Our sweeper's dust box is dropped in from above between two upright steel plates, usually by someone who isn't looking. We want four small guides, two on each plate, that bring it to the middle.

Take the plate's inner face as zero. The seated box has its side 18 mm from that face, on both sides, and should end up with 3 mm of play at each guide. The box is aluminium sheet with fairly sharp lower corners. Full, it weighs 12 kg, and it may land with all of that on one guide. The plates are 2.5 mm thick and may be cut. At each position there is 71 mm of height to use.

It's dusty in there, but dry. 2,000 a year.

A sloping edge is all that the box needs to touch, so the guide is a flat plate standing on edge, laser cut from 2.5 mm mild steel. At 2,000 a year it needs no bend and no tool.

It stands out 18 − 3 = 15 mm at the bottom and only 0.6 mm at the top. A box that comes in up to 17 mm off centre still lands on the slope. The slope takes 56 mm of the 68 mm height, about 14 degrees from upright, so the box slides and does not perch. A 20 mm radius leads from the slope to the short upright land, where a corner would rub on the box's soft aluminium side.

The 12 kg acts in the plane of the sheet, where it is stiff. A 20 mm tab fits through a slot in the side plate and sets the height for welding.

The model, in OpenSCAD:

```openscad
// Box guide. Its slope leads the box in between the cheeks; the cheek's face is x = 0.

$fn = 96;

GAUGE = 2.5;
TAB = 20;
CHEEK_Y = 244;
BOX_Y = 226;
BOX_PLAY = 3;
BOX_GUIDE_H = 68;

TIP = 0.6;      // width of the guide's top
SLOPE_Y = 12;   // where the slope starts
SLOPE_R = 20;
CORNER_R = 3;
eps = 0.01;

reach = CHEEK_Y - BOX_Y - BOX_PLAY;
slope = atan((reach - TIP) / (BOX_GUIDE_H - SLOPE_Y));  // from the y axis

// Points of an arc from angle a to angle b
function arc(centre, r, a, b) =
    let (n = ceil($fn * abs(b - a) / 360))
    [for (i = [0:n]) let (t = a + (b - a) * i / n) centre + r * [cos(t), sin(t)]];

module outline() {
    polygon(concat(
        [[0, 0], [0, BOX_GUIDE_H], [-TIP, BOX_GUIDE_H]],
        arc([SLOPE_R - reach, SLOPE_Y - SLOPE_R * tan(slope / 2)], SLOPE_R, 180 - slope, 180),
        arc([CORNER_R - reach, CORNER_R], CORNER_R, 180, 270)
    ));
}

module tab() {
    translate([-eps, TAB / 2])
        square([GAUGE + eps, TAB]);
}

linear_extrude(height = GAUGE, center = true)
    union() {
        outline();
        tab();
    }
```
